A drone's motor housing holds the end of its arm tube in a half-round cradle. Design the upper half of that clamp. Distances run from the tube's outer end toward the aircraft.

- The tube, of 7075-T6 aluminium, is 38 mm across with a 1 mm wall, and has a 3.1 mm hole on top at 27 mm for a locking screw.
- The cradle supports it from below, from 0 to 48 mm. Its parting face lies 0.5 mm below the tube's axis.
- The cradle has four M3 threads, at 33 and 42 mm, 26 mm either side of the axis.
- From 0 to 17.5 mm the housing's side walls stand 22.3 mm either side of the axis, and from 0 to 3 mm their rounded inner corners are in the way.
- The rotor lifts up to 155 N, 50 mm beyond the tube's end.
- The clamp must grip without crushing the tube, and be removable for service.
- Out in the weather. 720 a year.

The rotor's lift tips the housing about the tube's end, so this part presses down on the tube at its far edge, with about 155 × 50 / 45 = 172 N. The four screws stand at that end, where the force is, and the front can stay a plain half shell.

It is milled from 6061: a 38 mm bore, 3 mm of wall, 44.5 mm long. The flanges are 5.5 mm thick. They stop 0.5 mm above the tube's axis, which leaves 1 mm over the cradle, so the screws squeeze the tube before the faces can meet. Only their torque then limits the squeeze: 0.3 N m, with thread locker, gives about 0.3 / (0.2 × 0.003) = 500 N a screw, and 2000 N in all holds well against the 172 N. Along the 21 mm flanges that puts 1000 / (21 × 1) = 48 MPa into the tube's wall, which is little for 7075, and bends the shell above each flange with at most 1000 × 6.4 / (21 × 3² / 6) = 203 MPa, where 6061-T6 yields at 275. At the usual 1.2 N m for an M3 screw the shell could bend for good and pinch the tube. A flute in each flange's edge parts it into two bosses and takes off metal that does nothing.

Two windows, 10 x 16 mm, lighten the crown. The bridge between them is 9 mm wide and carries the M3 thread for the locking screw, which enters the tube's hole and keeps it from turning. The screw is set in sealant, because the windows let rain reach that hole and the motor's leads run inside the tube.

CAD program (OpenSCAD, mm):

```openscad
// Pod cap. The origin is where the rotor's axis crosses the tube's, and z points up.
// The tube's outer end is at x = -50; the brief's distances run from there toward -x.

$fn = 96;
eps = 0.01;

CLEAR_3 = 3.4;  // clearance hole
TUBE_D = 38;
NECK_END = -98;
CLAMP_D = 44;
CLAMP_SCREWS = [for (x = [-92, -83], y = [-26, 26]) [x, y]];
CLAMP_LUG = 30;
CLAMP_LUG_END = -77;
CLAMP_GAP = 0.5;
CLAMP_FLANGE = 6;
CAP_END = -53.5;
RIVET_X = -77;
CAP_WINDOW = [10, 16];
CAP_WINDOW_PITCH = 19;
CLAMP_FLUTES = [for (y = [-30.5, 30.5]) [-87.5, y]];  // they part each lug into two bosses
CLAMP_FLUTE_D = 5;


module holes(points, d, depth) {
    for (p = points) translate(p) cylinder(d = d, h = depth);
}

module rounded(size, r) {
    offset(r = r) square([size.x - 2 * r, size.y - 2 * r], center = true);
}

// Rounds outer and inner corners alike.
module blend(r) {
    offset(r = r) offset(delta = -r)
        offset(r = -r) offset(delta = r)
            children();
}

module cap_sketch(half) {
    difference() {
        union() {
            circle(d = CLAMP_D);
            translate([-half, 0]) square([2 * half, CLAMP_FLANGE]);
        }
        translate([-40, -40]) square([80, 40 + CLAMP_GAP]);
    }
}

// Runs 10 past both ends of the cap, so that the cap's own end corners stay sharp.
module cap_plan() {
    half = [
        [NECK_END - 10, -CLAMP_LUG],
        [CLAMP_LUG_END, -CLAMP_LUG],
        [CLAMP_LUG_END + 8, -CLAMP_D / 2 - 0.1],
        [CAP_END + 10, -CLAMP_D / 2 - 0.1]
    ];
    blend(4.2)
        polygon(concat(half, [for (i = [len(half) - 1 : -1 : 0]) [half[i].x, -half[i].y]]));
}

module cap_windows() {
    for (side = [-1, 1])
        translate([RIVET_X + side * CAP_WINDOW_PITCH / 2, 0])
            rounded(CAP_WINDOW, 1.6);
}


difference() {
    intersection() {
        translate([NECK_END, 0, 0])
            rotate([90, 0, 90])
                linear_extrude(CAP_END - NECK_END) cap_sketch(CLAMP_LUG);
        linear_extrude(30) cap_plan();
    }
    translate([NECK_END - eps, 0, 0])
        rotate([90, 0, 90]) cylinder(d = TUBE_D, h = 60);
    holes(CLAMP_SCREWS, CLEAR_3, 10);
    holes(CLAMP_FLUTES, CLAMP_FLUTE_D, 10);
    translate([0, 0, 10]) linear_extrude(20) cap_windows();
    holes([[RIVET_X, 0, 10]], 3, 20);
}
```
